Design the lower half of a bench instrument's sloping case; 3,000 are needed a year. From the bench under the middle of the front edge (x across, y back, z up), the upper half bears on a plane rising at 16° from z 11.3. Its locating rib reaches 2.4 mm lower, runs from y 16.5 to 218, and is 157 mm wide in front and 160 behind. Its 2.9 mm screw bosses, square to the slope, end at (±65, 51, 14.7) and (±65, 176, 50.5). A steel plate lies below, top at z 3.84, with M3 screws at (±36, 65) and (±36, 135); up to 1.2 kg hangs from them when the case is lifted. A circuit board rests at z 14, with screws 102 x 52 apart about (0, 184). The rear wall takes sockets: a barrel jack in an 11 x 12 opening at x -38 and a USB-B in a 14 x 12 opening at x -19, both openings centred at z 21.4; 8 mm threads at x -8 and 11.05 and a flatted 12.7 mm thread at x 40, all at z 42. The flat is on top, 5.6 mm from the thread's axis. Four rubber feet, 9.5 x 4.5 mm, stand on the bench.

The shell combines a sloping rim, screw seats and board posts, so at this volume I mould it in ABS with 2.5 mm walls. It is 162 mm wide at the floor, and its walls lean out by 1.5° to leave the mould and to pass 0.2 mm outside the rib.

The case screws stand at 16° to the draw. Each gets an upright well, 10 mm wide inside and lengthened along y, so that a tilted driver fits. The well ends in a 2.5 mm seat with a 4 x 3.2 mm slot.

Heat-set M3 inserts carry the plate, since screws cut into ABS would wear when it is removed. Their bosses end 8.5 mm above the shell's underside. The feet sit in recesses 0.66 mm deep, which locate them and bring them level with the bench.

The socket holes lie across the draw and share one slide. A flat in the 12.9 mm hole keeps its socket from turning.

The part in CadQuery (millimetres):

```python
"""Lower shell."""

from math import radians, tan
import cadquery as cq

WALL, PLAY = 2.5, 0.2
SLOPE, FACE_Y, FACE_Z = 16, -1, 15.3
CEILING = 4.1
CASE_SCREWS = [(x, y) for y in (50, 180) for x in (-65, 65)]
BOSS_D = 6
BOSS_DEPTH = 15
PILOT_D = 2.3
PAD_T = 0.8
PLATE_T = 3.04
PLATE_TOP = PAD_T + PLATE_T
PLATE_SCREWS = [(x, y) for y in (65, 135) for x in (-36, 36)]
TUB_W, TUB_FRONT, TUB_REAR, TUB_R, TUB_H, TUB_DRAFT = 162, 14, 219, 6, 80, 1.5
FLOOR_Z = PLATE_TOP + WALL
FOOT_D, FOOT_H = 9.5, 4.5
FEET = [(x, y) for y in (25, 208) for x in (-68, 68)]
WELL_W, WELL_WALL, INSERT_D, INSERT_L = 10, 2, 4, 5
BOARD_T = 1.6
BOARD_Y = 184
BOARD_Z = 14
BOARD_SCREWS = (102, 52)
JACK_X, USB_X, PORTS = -38, -19, {"jack": (11, 12), "usb": (14, 12)}  # barrel jack 5.5 x 2.1 and USB-B
SOCKET_Z, BNC_X, BANANA_X, BANANA_PITCH = 42, 40, -8, 19.05
BNC_THREAD = 12.7
BNC_FLAT = 5.6
BANANA_THREAD = 8
FACE = cq.Location((0, FACE_Y, FACE_Z), (SLOPE, 0, 0))


def four(pitch):
    return [(x * pitch[0] / 2, y * pitch[1] / 2) for y in (-1, 1) for x in (-1, 1)]


def at(frame, x=0, y=0, z=0):
    return (frame * cq.Location((x, y, z))).toTuple()[0]


def below_face(body, depth):
    """The part of a body that lies deeper than depth under the sloping face."""
    above = cq.Workplane(cq.Plane(FACE)).workplane(offset=-depth).rect(600, 600).extrude(200)
    return body.cut(above)


def cones(points, z, bottom, top, height):
    """Upright cones that stand on level z."""
    cone = cq.Solid.makeCone(bottom, top, height)
    return (
        cq.Workplane("XY", origin=(0, 0, z))
        .pushPoints(points)
        .eachpoint(lambda place: cone.moved(place), useLocalCoordinates=True)
    )


def tub_body(inset):
    """The lower shell's drafted wedge, inset from walls and floor."""
    side = inset * (1 - tan(radians(TUB_DRAFT)))
    floor = (
        cq.Sketch()
        .rect(TUB_W - 2 * side, TUB_REAR - TUB_FRONT - 2 * side)
        .vertices()
        .fillet(TUB_R - side)
        .reset()
    )
    body = (
        cq.Workplane("XY", origin=(0, (TUB_FRONT + TUB_REAR) / 2, PLATE_TOP + inset))
        .placeSketch(floor)
        .extrude(TUB_H, taper=-TUB_DRAFT)
        .faces("<Z")
        .edges()
        .fillet(1.5)
    )
    return below_face(body, CEILING)


def wells(grow):
    """Upright screw wells, long enough for a driver that stands square to the face."""
    body = cq.Workplane("XY")
    width = WELL_W + 2 * grow * WELL_WALL
    for place in CASE_SCREWS:
        x, y, z = at(FACE, *place, -BOSS_DEPTH - WALL)
        lean = (z - PLATE_TOP) * tan(radians(SLOPE))
        body = body.union(
            cq.Workplane("XY", origin=(x, y + lean / 2, PLATE_TOP))
            .slot2D(lean + width, width, 90)
            .extrude(z + WELL_W, taper=1)
        )
    return below_face(body, BOSS_DEPTH + (1 - grow) * WALL)


shell = tub_body(0).cut(tub_body(WALL)).union(wells(1)).cut(wells(0))
for place in CASE_SCREWS:
    shell = shell.cut(
        cq.Workplane("XY", origin=at(FACE, *place, -BOSS_DEPTH - WALL / 2))
        .slot2D(4, 3.2, 90)
        .extrude(WALL, both=True)
    )

board_points = [(x, BOARD_Y + y) for x, y in four(BOARD_SCREWS)]
shell = shell.union(cones(board_points, FLOOR_Z, BOSS_D / 2 + 0.15, BOSS_D / 2, BOARD_Z - FLOOR_Z))
shell = shell.cut(
    cq.Workplane("XY", origin=(0, 0, BOARD_Z))
    .pushPoints(board_points)
    .circle(PILOT_D / 2)
    .extrude(-(BOARD_Z - FLOOR_Z + 0.5))
)

shell = shell.union(cones(PLATE_SCREWS, PLATE_TOP, INSERT_D + 0.2, INSERT_D, INSERT_L + 3.5))
shell = shell.cut(
    cq.Workplane("XY", origin=(0, 0, PLATE_TOP))
    .pushPoints(PLATE_SCREWS)
    .circle(INSERT_D / 2)
    .extrude(INSERT_L + 1.5)
)

shell = shell.cut(cq.Workplane("XY").pushPoints(FEET).circle(FOOT_D / 2 + PLAY).extrude(FOOT_H))

# socket cut-outs
REAR_INSIDE = (0, TUB_REAR - WALL - 1, 0)
for x, (width, height) in zip((JACK_X, USB_X), PORTS.values()):
    shell = shell.cut(
        cq.Workplane("XZ", origin=REAR_INSIDE)
        .center(x, BOARD_Z + BOARD_T + height / 2 - PLAY)
        .rect(width, height)
        .extrude(-3 * WALL)
        .edges("|Y")
        .fillet(0.5)
    )
bnc = (
    cq.Workplane("XZ", origin=REAR_INSIDE)
    .center(BNC_X, SOCKET_Z)
    .circle((BNC_THREAD + PLAY) / 2)
    .extrude(-3 * WALL)
)
flat = (  # a flat keeps the socket from turning
    cq.Workplane("XZ", origin=REAR_INSIDE)
    .center(BNC_X, SOCKET_Z + BNC_FLAT + PLAY + 1)
    .rect(BNC_THREAD, 2)
    .extrude(-3 * WALL)
)
shell = shell.cut(bnc.cut(flat))
shell = shell.cut(
    cq.Workplane("XZ", origin=REAR_INSIDE)
    .pushPoints([(BANANA_X + k * BANANA_PITCH, SOCKET_Z) for k in (0, 1)])
    .circle((BANANA_THREAD + PLAY) / 2)
    .extrude(-3 * WALL)
)

result = shell
```
